- Drives the hub of a small vial turret by a GT2 belt, 6 mm wide, at a quarter of the motor's speed. The motor's pulley has 16 teeth and a flange on both sides.
- Datum: the underside of the hub's flange, against which the part is screwed. The belt's middle runs 6.5 mm below it.
- The hub's 20 mm body passes through the centre. Three M3 threads lie at 14.3 mm radius, for M3 x 6 button screws with 5.7 mm heads, put in from below.
- Fixed screw heads stand under the belt, with their tops 11.4 mm below the datum.
- Peak torque 0.5 N m, at half a turn a second.
- Dry indoor air with some solvent vapour.
- 2,000 a year.

A quarter of the speed from 16 teeth means 64 teeth, 40.2 mm over the tips. At 0.5 N m the belt pulls 0.5 / 0.0204 = 25 N, which is little for a plastic rim. At 2,000 a year a mould gives the teeth without cutting, so I choose glass-filled nylon.

The part is a cup that opens downward. A 2.8 mm web lies against the hub, and the toothed rim hangs from it for 7.2 mm. The cup leaves 1.75 mm of wall under the tooth grooves and takes the three screw heads inside, 0.4 mm from the rim.

Only the top has a flange, 1.4 mm proud of the teeth. The motor's pulley already guides the belt on both sides, and with the lower side open the teeth draw straight out of one half of the mould. The rim ends 10 mm below the datum, so it passes the fixed screw heads by 1.4 mm.

The part in CadQuery (millimetres):

```python
"""Turret pulley. The underside of the hub's flange, the datum, is at z = 62.5."""

from math import pi, radians, tan
import cadquery as cq

DRAFT = 0.6
TRAY_T = 2
DECK_Z = 68
BELT_W = 6
HUB_D = 20
HUB_FLANGE_T = 3.5
HUB_SCREW_R = 14.3
BELT_PITCH = 2
TURRET_TEETH = 64
TURRET_BELT_Z = 56

FLANGE_TOP = DECK_Z - TRAY_T
PULLEY_WEB = 2.8


def tip_radius(teeth):
    """Outside radius of a GT2 pulley."""
    return teeth * BELT_PITCH / (2 * pi) - 0.254


def make_turret_pulley():
    top, bottom, r = FLANGE_TOP - HUB_FLANGE_T, TURRET_BELT_Z - BELT_W / 2 - 0.5, tip_radius(TURRET_TEETH)
    web = top - PULLEY_WEB
    rim_h = web - bottom
    return (
        cq.Workplane("XZ")
        .polyline([
            (r - 2.5, bottom),
            (r, bottom),
            (r, web),
            (r + 1.4, web),
            (r + 1.3, top),
            (HUB_D / 2 + 0.1, top),
            (HUB_D / 2 + 0.05, web),
            (r - 2.5 - rim_h * tan(radians(DRAFT)), web),
        ])
        .close()
        .revolve(360, (0, 0), (0, 1))
        # belt teeth
        .copyWorkplane(cq.Workplane("XY", origin=(0, 0, bottom)))
        .polarArray(r - 0.17, 0, 360, TURRET_TEETH)
        .circle(0.58)
        .cutBlind(rim_h)
        # hub screws
        .copyWorkplane(cq.Workplane("XY", origin=(0, 0, top)))
        .polarArray(HUB_SCREW_R, 0, 360, 3)
        .hole(3.3, PULLEY_WEB)
    )


result = make_turret_pulley()
```
